Two discs work half a turn apart in each reducer, 800 a year in all, sharing a space 24.3 mm high and meshing with 52 pins of 8 mm on a 202 mm circle. Each swings on a 1.5 mm throw, carried by 5 mm rollers that run on 25 mm eccentrics at 70.875 mm radius, at 0, 120 and 240 degrees from the disc's centre, and it must clear a 64 mm liner in the middle and three fixed pillars between the cranks, 26 mm wide arcs spanning 40 degrees on 71 mm radius. Each disc passes 515 N m when rated and 2,450 N m in rare stops, in grease, with lobe play that may cost no more than 0.3 arcmin at the output.

Rollers and pins run directly on this piece, so it is 16MnCr5, carburised for hard surfaces over a tough core. It has 51 lobes, one fewer than the pins. They are milled with stock, then ground after hardening in the same holding as the 35 mm crank bores, which removes distortion and ties the two together.

The lobes have 0.014 mm of room at tip and root but 0.003 mm on the flanks. To hold this, they are ground to the measured ring of pins, which lie in bored grooves in the case. Both flanks together give 0.006 / 76.5 rad, or 0.27 arcmin.

They stand a quarter pitch off the crank bores. Turned over, the same disc therefore fits the opposite throw, and one part number does for both. At 12 mm thick, two discs leave 0.1 mm at each face.

The 32 mm windows clear the pillars by 1.5 mm at full swing. A 94 mm centre hole leaves 6.4 mm of web at the crank bores. Small chamfers on both faces lead the pins in.

The part in build123d (millimetres):

```python
"""Cycloid disc. Lies about z = 0. The lobes have a lead-in for the pins on both faces"""

import math
from build123d import *

PINS = 52
LOBES = PINS - 1
PIN_CIRCLE = 202
PIN_D = 8  # the least that a boring head finishes; graded in steps of 0.002 to the measured grooves
THROW = 1.5
LOBE_SHIFT = 0.03
LOBE_OFFSET = -0.016
LOBE_PHASE = 90 / LOBES  # a quarter pitch off a crank bore: one disc, turned over, serves as the other
DISC_T = 12
DISC_BORE = 94
MODULE = 1.75
PLANET_TEETH = 33
SUN_TEETH = 48
CRANKS = 3
CRANK_R = MODULE * (SUN_TEETH + PLANET_TEETH) / 2
CRANK_ANGLES = [360 / CRANKS * k for k in range(CRANKS)]
PILLAR_R = 71
PILLAR_W = 26
PILLAR_ARC = 40
PILLAR_ANGLES = [a + 180 / CRANKS for a in CRANK_ANGLES]
WINDOW_W = PILLAR_W + 2 * THROW + 3
ECCENTRIC_D = 25
ROLLER_D = 5
DISC_CRANK_BORE = ECCENTRIC_D + 2 * ROLLER_D
MOUTH = 0.3  # chamfer along the lobes and at the crank bores


def polar(radius, angle):
    return radius * math.cos(math.radians(angle)), radius * math.sin(math.radians(angle))


def circles(piece, diameter):
    """The round edges of that diameter, from the lowest up."""
    return piece.edges().filter_by(GeomType.CIRCLE).filter_by(lambda edge: abs(2 * edge.radius - diameter) < 0.01).sort_by(Axis.Z)


def lobe_point(lobe, out=0):
    """A point of the disc's outline, or out from it: the path of a pin's centre, offset by the pin's radius. Roots lie at whole numbers."""
    radius, pin = PIN_CIRCLE / 2 - LOBE_SHIFT, PIN_D / 2 + LOBE_OFFSET - out
    slow = LOBE_PHASE + 360 * lobe / LOBES
    fast = slow + 360 * lobe
    centre = Vector(polar(radius, slow)) - Vector(polar(THROW, fast))
    normal = (Vector(polar(radius, slow)) - Vector(polar(THROW * PINS, fast))).normalized()
    return centre - normal * pin


FLANK_STEPS = (0, 0.004, 0.012, 0.025, 0.04, 0.06, 0.08, 0.105, 0.135, 0.17, 0.21, 0.26, 0.32, 0.38, 0.44)
LOBE_STEPS = (*FLANK_STEPS, 0.5, *[1 - step for step in FLANK_STEPS[::-1]])


def lobed(z, out=0):
    """The disc's outline at height z."""
    with BuildSketch(Plane.XY.offset(z), mode=Mode.PRIVATE) as outline:
        with BuildLine():
            for lobe in range(LOBES):
                Spline(*[lobe_point(lobe + step, out) for step in LOBE_STEPS])
        make_face()
    return outline.sketch


half = DISC_T / 2
with BuildPart() as disc:
    loft([lobed(-half, -MOUTH), lobed(MOUTH - half), lobed(half - MOUTH), lobed(half, -MOUTH)], ruled=True)
    with BuildSketch():
        Circle(DISC_BORE / 2)
        for angle in PILLAR_ANGLES:  # windows for the pillars
            with BuildLine(mode=Mode.PRIVATE) as middle:
                CenterArc((0, 0), PILLAR_R, angle - PILLAR_ARC / 2, PILLAR_ARC)
            SlotArc(middle.wire(), WINDOW_W)
        with PolarLocations(CRANK_R, CRANKS):
            Circle(DISC_CRANK_BORE / 2)
    extrude(amount=half, both=True, mode=Mode.SUBTRACT)
    chamfer(circles(disc, DISC_CRANK_BORE), MOUTH)

result = disc.part
```
